Pupils put their eye to this part, which closes a microscope eyepiece and clamps its lenses. Take heights from the top of the eyepiece tube, 27 mm in outside diameter, on which the part rests. A barrel with an M22 x 0.5 external thread rises to 4.5 mm from a shoulder 0.3 mm below the tube's top. Inside it a spacer 18 mm in diameter reaches 11.5 mm and carries the eye lens, which is 12 mm across and 0.7 mm thick at its edge, and stands 2 mm high from its seat on the spacer to its flat face, which is up. That face must be held down and centred. The eye has to come to about 3 mm above it to see the full field. The part is handled and wiped daily, and 20,000 a year are needed.

The eye point sets the top: the rim over the lens is only 2.5 mm thick, ending at 16 mm, so that the eye can get close. Around it the cap slopes from a 29 mm body to a 9 mm crown, which leaves room for brow and nose. The crown's two edges, one of them the rim of the sight hole, lie only 0.5 mm below the place to which the eye must come. Sharp edges could cut there, so both are rounded to 0.3 mm, which leaves about 0.6 mm of the 1 mm wide crown flat. The 29 mm body also overlaps the 27 mm tube and stops the eyepiece from dropping in.

Inside, the diameters step down in the order of assembly. The M22 thread is 5.5 mm deep, an 18.4 mm bore clears the spacer, and a 12.1 mm cell centres the lens. The ledge around the 7 mm sight hole bears on the flat face, so screwing the cap down clamps lens, spacer and whatever lies below.

All these steps are cut from one end on a lathe, in aluminium 6061 bar. The crown is faced and rounded from the other end, once the cap is parted off. Black anodising, 10 µm thick, resists wiping and keeps reflections out of the eye.

The part in CadQuery (millimetres):

```python
"""Eyepiece cap."""

import cadquery as cq

EDGE = 0.3  # chamfer of turned edges
CROWN_ROUND = 0.3  # of the crown's two edges, next to the eye
EXTRA_FINE = 0.5
CAP_D, CAP_H, CAP_TOP_D, CAP_TOP, CAP_HOLE, CAP_THREAD, CAP_THREAD_L = 29, 10, 9, 16, 7, 22, 4.5
EYE_LENS_D = 12
EYE_LENS_Z = 11.5
FIELD_LENS_D = 18
LENS_RIM = 2
LENS_PLAY = 0.1


def section(*corners):
    """A half section in the xz plane, from (radius, height) corners."""
    return cq.Workplane("XZ").polyline(corners).close()


def band(d, low, high, edge=EDGE):
    """The corners of a turned band with both edges chamfered."""
    return (d / 2 - edge, low), (d / 2, low + edge), (d / 2, high - edge), (d / 2 - edge, high)


cell, ledge, deep = (EYE_LENS_D + LENS_PLAY) / 2, EYE_LENS_Z + LENS_RIM, CAP_THREAD_L + 1
minor, room = (CAP_THREAD - EXTRA_FINE) / 2, FIELD_LENS_D / 2 + 0.2
cap = section(
    (CAP_THREAD / 2, 0), *band(CAP_D, 0, CAP_H), (CAP_D / 2 - 1.5, CAP_H), (CAP_TOP_D / 2, CAP_TOP), (CAP_HOLE / 2, CAP_TOP),
    (CAP_HOLE / 2, ledge), (cell, ledge), (cell, EYE_LENS_Z + 0.2), (room, EYE_LENS_Z + 0.2), (room, deep + 2),
    (minor, deep + 2), (minor, deep), (CAP_THREAD / 2, deep),
).revolve(360, (0, 0, 0), (0, 1, 0))
cap = cap.faces(">Z").edges().fillet(CROWN_ROUND)

result = cap
```
